Design the first gear of a planetary track drive. It takes the motor's torque from a coupling hub and drives three planets.

- Datum: the motor-side face of its ball bearing; the gear side is positive.
- Bearing 25 x 47 x 12, from 0 to 12. A circlip of up to 2 mm lies beyond its outer ring.
- Planets: module 2, 36 teeth, 20 wide, from 22.5 to 42.5, on a 54 mm orbit. The next stage begins at 43.
- Coupling hub: begins at 0 on the motor side, with a 20 mm bore and a keyway for a 6 x 6 x 22 key. The motor's shaft begins at -53.
- Torque 33 N m both ways, at up to 2,100 rpm, in oil.
- 400 a year.

An orbit of 54 mm with 36-tooth planets of module 2 calls for 18 teeth. Gear and shaft are one piece, because the tooth root is only 31 mm across and a bored gear on a shaft would be thin.

The teeth fill the planets' 20 mm and stop 0.5 short of the next stage. A 30 mm neck joins them to the bearing. It lies just under the tooth root, so the hob runs out freely, and it is also the bearing's shoulder. The three planets balance each other's push, so one bearing is enough.

On the motor side, a 20.04 mm stub, 30 long, is pressed into the hub, with a slot 3.5 deep for the key. Even the 16.5 mm left beside the slot sees only 37 MPa of shear at 33 N m.

Each tooth meets three planets in turn, so the flanks need a hard skin. 16MnCr5 is turned, hobbed, slotted and case-hardened; then the bearing seat and the stub are ground.

The model, in CadQuery:

```python
"""Input pinion. Z runs toward the gear side; the brief's datum, the bearing's motor-side face, lies at z = -159 (INPUT_Z)."""

import math
import cadquery as cq

LEAD = 1  # lead-in chamfer
EDGE = 0.5  # broken edge
TIGHT = 0.04  # interference of a press fit
MODULE = 2
SUN = 18
PRESSURE_ANGLE, BACKLASH, GEAR_W = 20, 0.12, 20
STAGE_Z = (-74, -116)  # inner faces of the slow and the fast carrier
END_PLAY = 0.5
INPUT_BEARING = (25, 47, 12)
INPUT_Z = -159
NECK_D, STUB_D, STUB_END, KEY_W, KEY_L, KEY_DEPTH = 30, 20, -189, 6, 22, 3.5


def polar(radius, degrees):
    return radius * math.cos(math.radians(degrees)), radius * math.sin(math.radians(degrees))


def flank(module, teeth, radii, thinner):
    """Radius and half angle along one involute flank of a tooth that is thinner by so much at its pitch circle."""
    alpha, pitch_r = math.radians(PRESSURE_ANGLE), module * teeth / 2
    involute = lambda angle: math.tan(angle) - angle
    half = (math.pi * module / 2 - thinner) / (2 * pitch_r) + involute(alpha)
    return [(r, math.degrees(half - involute(math.acos(min(pitch_r * math.cos(alpha) / r, 1))))) for r in radii]


def gear_section(module, teeth, z):
    """Outer teeth, one of them on +X."""
    pitch_r = module * teeth / 2
    root, tip = pitch_r - 1.25 * module, pitch_r + module
    base = max(pitch_r * math.cos(math.radians(PRESSURE_ANGLE)), root + 0.3 * module)
    radii = (root, base, (base + tip) / 2, tip)
    foot_a, base_a, mid_a, tip_a = (a for _, a in flank(module, teeth, radii, BACKLASH))
    mid = radii[2]
    section = cq.Workplane("XY", origin=(0, 0, z)).moveTo(*polar(root, -foot_a))
    for k in range(teeth):
        middle, following = 360 * k / teeth, 360 * (k + 1) / teeth
        section = (
            section.lineTo(*polar(base, middle - base_a))
            .threePointArc(polar(mid, middle - mid_a), polar(tip, middle - tip_a))
            .threePointArc(polar(tip, middle), polar(tip, middle + tip_a))
            .threePointArc(polar(mid, middle + mid_a), polar(base, middle + base_a))
            .lineTo(*polar(root, middle + foot_a))
            .threePointArc(polar(root, (middle + following) / 2), polar(root, following - foot_a))
        )
    return section.close()


PINION_FACE = STAGE_Z[1] - END_PLAY
KEY_Z = (INPUT_Z + STUB_END) / 2 - 1

seat, stub, shoulder = INPUT_BEARING[0] / 2, (STUB_D + TIGHT) / 2, INPUT_Z + INPUT_BEARING[2]
section = [
    (0, STUB_END), (stub - LEAD, STUB_END), (stub, STUB_END + LEAD),
    (stub, INPUT_Z + EDGE), (seat - EDGE, INPUT_Z + EDGE), (seat, INPUT_Z + 2 * EDGE),
    (seat, shoulder), (NECK_D / 2, shoulder),
    (NECK_D / 2, PINION_FACE), (0, PINION_FACE),
]
shaft = cq.Workplane("XZ").polyline(section).close().revolve(360, (0, 0, 0), (0, 1, 0))
gear = gear_section(MODULE, SUN, PINION_FACE - GEAR_W).extrude(GEAR_W)
keyway = (
    cq.Workplane("YZ", origin=(STUB_D / 2 - KEY_DEPTH, 0, KEY_Z))
    .slot2D(KEY_L, KEY_W, 90)
    .extrude(KEY_W)
)

result = shaft.union(gear).cut(keyway)
```
